This piece closes the top of a landing hoop on a cargo drone and carries the drone's hub. The hoop leans inward by 30 degrees. Measure s up its plane from the feet's centre line, and x from its middle.

Below, it joins the foot piece, a 25 mm tube, at s = 350, x = ±360. Its legs lean inward by 23.5 degrees. Rail clamps of 25 mm bore grip them around s = 509, x = ±291, with a strut clamp above each.

On top, two level rails arrive at s = 793, x = ±82. Each is held by a clamp that covers 40 mm of the top tube and is secured by a 4 mm pin, which stands vertical once the hoop leans. In the worst gust each rail presses down with 400 N. Outdoor use; 40 pieces a year.

The clamps ask for 25 mm round tube along both legs and the top, so I bend the whole piece from one length of 6061 with a 2 mm wall. Two bends of 100 mm radius leave the top straight to about x = ±102, just enough for clamps that end there.

The pin holes are 4 mm and drilled 30 degrees off the hoop's plane, so that they stand upright in use. They are also the weak section. If the legs gave no stiffness above the rail clamps, the top would see 400 N / cos 30° × 209 mm = 97 N m in the hoop's plane. With the hole, about 640 mm³ of section is left, which gives about 150 MPa against a yield of 240.

Both ends are square for a butt weld, well below the rail clamps. The hoop is powder coated after welding.

CAD program (CadQuery, mm):

```python
"""Arch. The pin holes of the top rails' tees stand upright when the hoop leans."""

import math
import cadquery as cq

ARM_Z = 762
TUBE_D, HOOP_WALL, BEND_R = 25, 2, 100
HOOP_LEAN, LEG_SPLAY = 30, 23.5
FOOT_OUT = 512
SEAM_S = 350  # butt welds between bow and arch
PAD_D = 48
TOP_X = 82
SADDLE_H = 20.5
ROOT_H = 27
PLATE_T = 4
PIN_D = 4


def sin(a):
    return math.sin(math.radians(a))


def cos(a):
    return math.cos(math.radians(a))


def tan(a):
    return math.tan(math.radians(a))


SIDES = (1, -1)
FOOT_Z = PAD_D / 2
HUB_UNDER = ARM_Z - ROOT_H - PLATE_T
TOP_Z = HUB_UNDER - SADDLE_H


def hoop_s(z):
    return (z - FOOT_Z) / cos(HOOP_LEAN)


def leg_x(s):
    return FOOT_OUT - s * tan(LEG_SPLAY)


TOP_S = hoop_s(TOP_Z)
ARCH_PATH = [(side * leg_x(s), s) for side in (-1, 1) for s in (SEAM_S, TOP_S)[::-side]]


def bent_tube(path):
    points = [cq.Vector(x, y, 0) for x, y in path]
    line = cq.Wire.makePolygon(points).fillet(BEND_R)
    return (
        cq.Workplane(cq.Plane(points[0], normal=points[1] - points[0]))
        .circle(TUBE_D / 2)
        .circle(TUBE_D / 2 - HOOP_WALL)
        .sweep(line)
    )


pins = (
    cq.Workplane(cq.Plane((0, TOP_S, 0), (1, 0, 0), (0, cos(HOOP_LEAN), sin(HOOP_LEAN))))
    .pushPoints([(side * TOP_X, 0) for side in SIDES])
    .circle(PIN_D / 2)
    .extrude(TUBE_D, both=True)
)

result = bent_tube(ARCH_PATH).cut(pins)
```
